Each drive wheel of a garden robot is a plastic moulding on a steel gearmotor shaft. This part carries the torque from one to the other.
- Shaft: 11.975 mm across, with one flat 4.49 mm from its axis. The flat starts at datum 0, where its end forms the only shoulder, and runs to 16.8 mm; an M8 thread follows.
- Wheel: its ASA floor lies 17 mm from the shoulder and is clamped toward it by a nut. The boss round this part is 30 mm across outside and can be shaped to suit.
- Torque: 5 N m peak, in both directions, with frequent reversals.
- Damp grass and hose water.
- 60,000 a year.

If the plastic sat straight on the flat, 5 N m would press on half a flat only 4 mm wide, at about 28 MPa on average. ASA would creep and the wheel would work loose. So a steel hub takes the flat and hands the torque on over a larger surface.

Outside it is a hexagon of 22 mm across flats. Six half-flats at that radius bring the pressure on the plastic down to about 2 MPa, and the boss still has wall left round the corners. Corners have a 1 mm radius so they don't cut into the moulding.

The section is the same over the full 17 mm, with no draft, which suits pressing and sintering: a D-shaped rod forms the bore, and at 60,000 a year the die pays. The bore has 0.03 mm over nominal all round, so it slides on by hand. The nut clamps wheel floor and hub against the shoulder. Blackening alone wouldn't keep rust off a sintered part in damp grass and hose water, and a rusted hub seizes on the shaft. So the steel gets a zinc-flake coating of about 8 µm, which needs no plating bath whose salts would stay in the pores. The bore's play of 0.04 mm all round shrinks to a little over 0.03 mm, so the hub still slides on by hand.

CAD program (FreeCAD, mm):

```python
"""Wheel hub. z runs outward along the shaft; the shoulder, datum 0, lies at z = 171."""

import math

import FreeCAD as App
import Part
from FreeCAD import Vector

AXLE_D, AXLE_FLAT, HUB_Z, HUB_AF = 12, 4.5, (171, 188), 22


def d_section(grow=0.0):
    r = AXLE_D / 2 + grow
    y = AXLE_FLAT + grow
    x = math.sqrt(r**2 - y**2)
    arc = Part.Arc(Vector(-x, y, 0), Vector(0, -r, 0), Vector(x, y, 0))
    flat = Part.LineSegment(Vector(x, y, 0), Vector(-x, y, 0))
    return Part.Face(Part.Wire([arc.toShape(), flat.toShape()]))


length = Vector(0, 0, HUB_Z[1] - HUB_Z[0])

corner_r = HUB_AF / 2 / math.cos(math.radians(30))
corners = [
    Vector(
        corner_r * math.cos(math.radians(60 * i)),
        corner_r * math.sin(math.radians(60 * i)),
        HUB_Z[0],
    )
    for i in range(6)
]
hub = Part.Face(Part.makePolygon(corners + corners[:1])).extrude(length)
hub = hub.makeFillet(1, [e for e in hub.Edges if e.BoundBox.ZLength > 1])

bore = d_section(0.03)  # with room for 8 µm of zinc flake
bore = bore.translated(Vector(0, 0, HUB_Z[0])).extrude(length)

result = hub.cut(bore)
Part.show(result)
```
